- Rear skin of a robot hull, which also carries the operator's buttons and the cooling fan.
- Datum: y from mid-length, z from the ground, x from the centre plane. The side walls' rear edges run through (y, z) = (−318, 70), (−318, 168), (−277, 185), (−252, 223); their outer faces are at x = ±56, their inner ones at ±48.
- M4 threads in those edges at x = ±52: z = 82 and 152, and 22 mm up the shallow slope.
- Fan 50 × 50 mm, outside at z = 121, two M3 screws at opposite corners of a 40 mm square. Its hood takes four M4 on a 57 mm square.
- Emergency stop for a 22.3 mm hole, label 36 mm, nut 29 mm; it may be struck with 100 N.
- Four 12 mm push buttons, nuts 14 mm across flats.
- Two a year.

The walls' edges already draw the shape: a sheet folded by 67.5° and then back by 34° lies on them, and its steep top leg becomes the console. I cut it from 2.28 mm 5052 by laser, with every opening, and fold it to 3 mm inside radius.

The stop button sits alone on the right, at x = 26. The four small ones stand in a block on the left, 22 by 17.5 mm apart, so their nuts clear each other. About 11 mm separates the nearest from the stop's label.

A 100 N blow on the stop, spanning 96 mm between the walls, gives 1.7 N m. Across the 22.3 mm hole that is about 85 MPa, well below yield.

M4 would find only three threads in this sheet, so fan and hood screw into pressed-in clinch nuts, in 4.2 and 5.4 mm holes. The fan's opening is 47 mm.

CAD program (CadQuery, mm):

```python
"""Rear wall. Its top leg is the console.
Drawn in the side view: x here is the brief's y, y its z, and z its x."""

import cadquery as cq

UP = (0, 0, 1)
BOTH = (1, -1)
SKIN = 2.28
SHEET = 3.04
WALL = 7.94
CLEAR = {3: 3.4, 4: 4.5, 5: 5.5, 6: 6.6, 8: 9.0}
CLINCH = {3: (4.2, 6.3, 1.5), 4: (5.4, 7.9, 2), 6: (8.75, 11, 4)}  # self-clinching nuts: hole, body, height
HULL_X = 56
NOSE_Y = 318
PAN_TOP = 70
BROW_Z = 168
CONSOLE_FOOT, CONSOLE_TOP, SEAM, BEND_R = (-277, 185), (-252, 223), 0.3, 3
REAR_LINE = [(-NOSE_Y, PAN_TOP + SEAM), (-NOSE_Y, BROW_Z), CONSOLE_FOOT, CONSOLE_TOP]
REAR_SCREWS = [(0, 12), (0, 82), (1, 22)]
SEAM_X = HULL_X - WALL / 2
FAN_Z = 121
FAN_SIDE = 50
FAN_HOLES = 40
HOOD_HOLES = 57
STOP_X = 26
STOP_AT = 24
STOP_HOLE = 22.3
BUTTON_D, BUTTONS = 12, [(x, at) for x in (-31, -9) for at in (16.5, 34)]


def on_line(line, leg, distance):
    """A point on a leg of a side-view line, and the outward normal there."""
    way = (cq.Vector(line[leg + 1]) - cq.Vector(line[leg])).normalized()
    return cq.Vector(line[leg]) + way * distance, cq.Vector(-way.y, way.x)


def folded_sheet(line, t, r, width):
    """A bent sheet that lies left of its line."""
    normals = [on_line(line, k, 0)[1] for k in range(len(line) - 1)]
    far = [cq.Vector(line[0]) + normals[0] * t]
    bends = []
    for corner, a, b in zip(line[1:], normals, normals[1:]):
        outward = a.cross(b).z < 0
        far.append(cq.Vector(corner) + (a + b) * (t / (1 + a.dot(b))))
        bends.append((cq.Vector(corner), r if outward else r + t))
        bends.append((far[-1], r + t if outward else r))
    far.append(cq.Vector(line[-1]) + normals[-1] * t)

    outline = [*line, *[(p.x, p.y) for p in reversed(far)]]
    sheet = cq.Workplane("XY").polyline(outline).close().extrude(width / 2, both=True)
    for point, radius in bends:
        sheet = sheet.edges(cq.selectors.NearestToPointSelector(point.toTuple())).fillet(radius)
    return sheet


def fold_plane(line, leg, distance=0):
    """A workplane on the outside of a folded sheet: z points outward, x across the sheet, y along the leg."""
    point, normal = on_line(line, leg, distance)
    return cq.Workplane(cq.Plane(point + normal * SKIN, UP, normal))


FAN_PLANE = fold_plane(REAR_LINE, 0, FAN_Z - REAR_LINE[0][1])
CONSOLE_PLANE = fold_plane(REAR_LINE, 2)
FAN_SCREWS = [(s * FAN_HOLES / 2, s * FAN_HOLES / 2) for s in BOTH]

wall = folded_sheet(REAR_LINE, SKIN, BEND_R, 2 * HULL_X)

for leg, at in REAR_SCREWS:
    wall = (
        wall.copyWorkplane(fold_plane(REAR_LINE, leg))
        .pushPoints([(s * SEAM_X, at) for s in BOTH])
        .hole(CLEAR[4], SHEET)
    )

wall = wall.copyWorkplane(FAN_PLANE).pushPoints([(0, 0)]).hole(FAN_SIDE - 3, SHEET)
wall = wall.copyWorkplane(FAN_PLANE).pushPoints(FAN_SCREWS).hole(CLINCH[3][0], SHEET)
wall = wall.copyWorkplane(FAN_PLANE).rarray(HOOD_HOLES, HOOD_HOLES, 2, 2).hole(CLINCH[4][0], SHEET)

wall = wall.copyWorkplane(CONSOLE_PLANE).pushPoints([(STOP_X, STOP_AT)]).hole(STOP_HOLE, SHEET)  # IEC 60947-5-1, 22 mm
wall = wall.copyWorkplane(CONSOLE_PLANE).pushPoints(BUTTONS).hole(BUTTON_D + 0.2, SHEET)

result = wall
```
